Floor of a wheeled robot of up to 130 kg, 300 a year. Datum: midway between the driven wheels, x across, y aft. Underside 70 mm above ground; weight down here helps stability.

- A steel frame and a 20 kg battery stand on it.
- Wheels: 170 mm across, x 170 to 220. Rockers: x 140 to 160, y −24 to 256, with a beam over the floor from y 132 to 204; pivot at y 110, 46 mm up, in lugs welded under the floor on each side at x 58 to 68 and 116 to 126, y 88 to 132. Their beam's underside, 91 mm up, must be stopped when the aft end drops 4°. Rear casters: 62 mm plates at (±166, 232).
- Wheel cables rise at x ±108, y −15 to 25, and the bumper's cable at (114, 50).
- Front casters at (±151, −245) hang from steel bridges 102 mm wide, turned 36° towards the corners.
- Lidar: M5 at (±40, −268 ± 20), from below.
- Bumper: M5 at (±60, −307) and (±200, −187), from below.
- Circuit board: M3 at (±95, 245 ± 30) and (−6, 250).
- Shell: inside faces at x ±225, y −330.5 and 310; M3 at x ±77, 80 mm up.

Weight is welcome here, so a thick flat plate serves as floor and ballast in one. I take 15 mm S235, laser cut, about 21 kg. The thickness also gives blind M5 and M3 threads enough depth, and lets the shell's M3 screws go into the plate's edge.

The outline is 434 × 622 mm with 115 mm corners. Four tabs, 30 mm wide, reach the shell's front and rear. Side cut-outs clear wheels and rear casters. Between them a tongue remains from y 145 to 197: its aft edge meets the rocker's beam at 4° and is the stop, so no separate part is needed. Shorter notches reach further in, to x 101, and let the cables of wheels and bumper up.

The front notches are 102.3 mm wide and open outward, so the caster bridges drop in and are welded along both flanks. After drilling and tapping, the outline gets a 0.4 mm chamfer on both faces.

The model, in FreeCAD:

```python
"""Chassis plate."""

import math
import FreeCAD as App
import Part
from FreeCAD import Vector

PLATE_BREAK = 0.4  # on the plate's cut outline
RUNNING_PLAY = 0.3
PITCH = {2: 0.4, 2.5: 0.45, 3: 0.5, 4: 0.7, 5: 0.8, 6: 1, 8: 1.25}
CLEAR = {2: 2.2, 2.5: 2.7, 3: 3.4, 4: 4.5, 5: 5.5, 6: 6.6, 8: 9}
STUD = 10
SHELL_WALL = 3
SHELL_DRAFT = 1.2
UPPER_BOTTOM = 205
LOWER_FRONT, LOWER_REAR = -331, 310.5
LIDAR_Y, LIDAR_SCREW = -268, 40
CHASSIS_Z, CHASSIS_THICK = 70, 15
CHASSIS_HALF, CHASSIS_FRONT, CHASSIS_REAR, CHASSIS_RADIUS = 217, -319, 303, 115
CHASSIS_ARCH, CHASSIS_NOTCH = (130, -95, 145), (101, -30, 62)
CHASSIS_TAB, CHASSIS_TAB_X = 30, 77
FLOOR = CHASSIS_Z + CHASSIS_THICK
RAIL_HALF, RAIL_FRONT = 223, -330
RAIL_BRACKET_X, RAIL_BRACKET_Y = 60, -187
BRACKET_HOLE = 23
FRONT_CASTER_AT, FRONT_CASTER_TURN = (151, -245), 36  # as far out as shell and bumper allow
BRIDGE_SPAN, BRIDGE_NOTCH = 102, 46  # carries a front caster over a notch in the chassis
SWING_PIVOT, SWING_LEVEL, SWING_BEAM, SWING_TRAVEL = (110, 46), 109, 36, (-4, 4)
POWER_BOARD_AT = (0, 245)
POWER_BOARD_HOLES = (190, 60)
POWER_BOARD_MIDDLE = (-6, 5)  # a fifth post stands between the fuses
X = Vector(1, 0, 0)
Y = Vector(0, 1, 0)
Z = Vector(0, 0, 1)
FLIP = App.Rotation(X, 180)


def tan(angle):
    return math.tan(math.radians(angle))


def corners(wide, long, at=(0, 0)):
    return [(at[0] + a * wide / 2, at[1] + b * long / 2) for a, b in ((-1, -1), (1, -1), (1, 1), (-1, 1))]


def above(spots, z):
    """Places on a face that looks up."""
    return [App.Placement(Vector(x, y, z), App.Rotation()) for x, y in spots]


def below(spots, z):
    """Places on a face that looks down."""
    return [App.Placement(Vector(x, y, z), FLIP) for x, y in spots]


def thread_depths(d, engaged):
    """How deep a blind hole is tapped and drilled for a screw that goes in so far."""
    return round(engaged + 1.6 * PITCH[d], 1), round(engaged + 3.4 * PITCH[d], 1)


def tapped(d, engaged):
    """The cutter for a blind tapped hole, going down from the origin."""
    thread, drilled = thread_depths(d, engaged)
    core = round(d - PITCH[d], 2)
    tip = core / 2 * tan(20)
    cutter = Part.makeCylinder(d / 2, thread + 0.5, Vector(0, 0, -thread))
    drill = Part.makeCylinder(core / 2, drilled, Vector(0, 0, -drilled))
    point = Part.makeCone(0, core / 2, tip, Vector(0, 0, -drilled - tip))
    return cutter.multiFuse([drill, point])


def break_outline(plate):
    """Chamfers the cut outline of a plate on both faces."""
    return plate.makeChamfer(PLATE_BREAK, [edge for edge in plate.Edges if edge.BoundBox.ZLength < 1])


def slab(wide, long, radius, at):
    """A block as thick as the chassis, with rounded corners, centred on a spot."""
    block = Part.makeBox(wide, long, CHASSIS_THICK, Vector(at[0] - wide / 2, at[1] - long / 2, CHASSIS_Z))
    return block.makeFillet(radius, [edge for edge in block.Edges if edge.BoundBox.ZLength > 1])


def on_lower(way, along, z):
    """On the flat of the lower shell that looks that way, to the front or rear."""
    out = (LOWER_REAR if way.y > 0 else -LOWER_FRONT) + (UPPER_BOTTOM - z) * tan(SHELL_DRAFT)
    across = Z.cross(way)
    return App.Placement(way * out + across * along + Z * z, App.Rotation(Z, way + Z * tan(SHELL_DRAFT)))


INSIDE = App.Placement(Vector(0, 0, -SHELL_WALL), App.Rotation())
SKIRT_SCREWS = [on_lower(way, side * CHASSIS_TAB_X, FLOOR - 5) for way in (-Y, Y) for side in (-1, 1)]
CASTER_PLATES = [App.Placement(Vector(side * FRONT_CASTER_AT[0], FRONT_CASTER_AT[1], 0), App.Rotation(Z, -side * FRONT_CASTER_TURN))
                 for side in (-1, 1)]
LIDAR_SCREWS = corners(2 * LIDAR_SCREW, LIDAR_SCREW, (0, LIDAR_Y))
POWER_BOARD_SCREWS = [(x + POWER_BOARD_AT[0], y + POWER_BOARD_AT[1]) for x, y in corners(*POWER_BOARD_HOLES) + [POWER_BOARD_MIDDLE]]
BRACKET_SCREWS = ([(side * RAIL_BRACKET_X, RAIL_FRONT + BRACKET_HOLE) for side in (-1, 1)]
                  + [(side * (RAIL_HALF - BRACKET_HOLE), RAIL_BRACKET_Y) for side in (-1, 1)])
TAB_THREADS = [place * INSIDE for place in SKIRT_SCREWS]


def rocker_stops():
    """The edge that ends a rocker's travel: how far aft the chassis reaches under its beam."""
    (y, z), slope = SWING_PIVOT, tan(SWING_TRAVEL[1])
    under = z + (SWING_LEVEL - SWING_BEAM / 2 - z) * math.hypot(1, slope)
    return y + (under - FLOOR) / slope


def chassis_blank():
    front, rear = ((on_lower(way, 0, FLOOR) * INSIDE).Base.y for way in (-Y, Y))
    blank = slab(2 * CHASSIS_HALF, CHASSIS_REAR - CHASSIS_FRONT, CHASSIS_RADIUS, (0, (CHASSIS_FRONT + CHASSIS_REAR) / 2))
    tabs = [slab(CHASSIS_TAB, rear - front, 5, (side * CHASSIS_TAB_X, (front + rear) / 2)) for side in (-1, 1)]
    cutouts = []
    for x, start, end in (CHASSIS_ARCH, CHASSIS_NOTCH):  # for wheel and rocker, and for the cables
        for side in (-1, 1):
            cutouts.append(slab(200, end - start, 8, (side * (x + 100), (start + end) / 2)))
    for side, place in zip((-1, 1), CASTER_PLATES):  # for the front casters
        cutout = slab(200, BRIDGE_SPAN + RUNNING_PLAY, 8, (side * (100 - BRIDGE_NOTCH), 0))
        cutouts.append(cutout.transformed(place.toMatrix()))
    for side in (-1, 1):  # for the rear casters
        cutouts.append(slab(200, 200, 4, (side * (CHASSIS_ARCH[0] + 100), rocker_stops() + 100)))
    blank = blank.multiFuse(tabs).removeSplitter()
    for cutout in cutouts:
        blank = blank.cut(cutout)
    return blank.removeSplitter()


CHASSIS_THREADS = [(below(BRACKET_SCREWS, CHASSIS_Z), 5, 7), (above(POWER_BOARD_SCREWS, FLOOR), 3, STUD)]  # places, thread, length engaged

plate = break_outline(chassis_blank())
holes = [Part.makeCylinder(CLEAR[5] / 2, CHASSIS_THICK + 2, Vector(x, y, CHASSIS_Z - 1)) for x, y in LIDAR_SCREWS]
for places, d, engaged in CHASSIS_THREADS + [(TAB_THREADS, 3, 8 - SHELL_WALL)]:
    for place in places:
        holes.append(tapped(d, engaged).transformed(place.toMatrix()))
for hole in holes:
    plate = plate.cut(hole)

result = plate
Part.show(result)
```
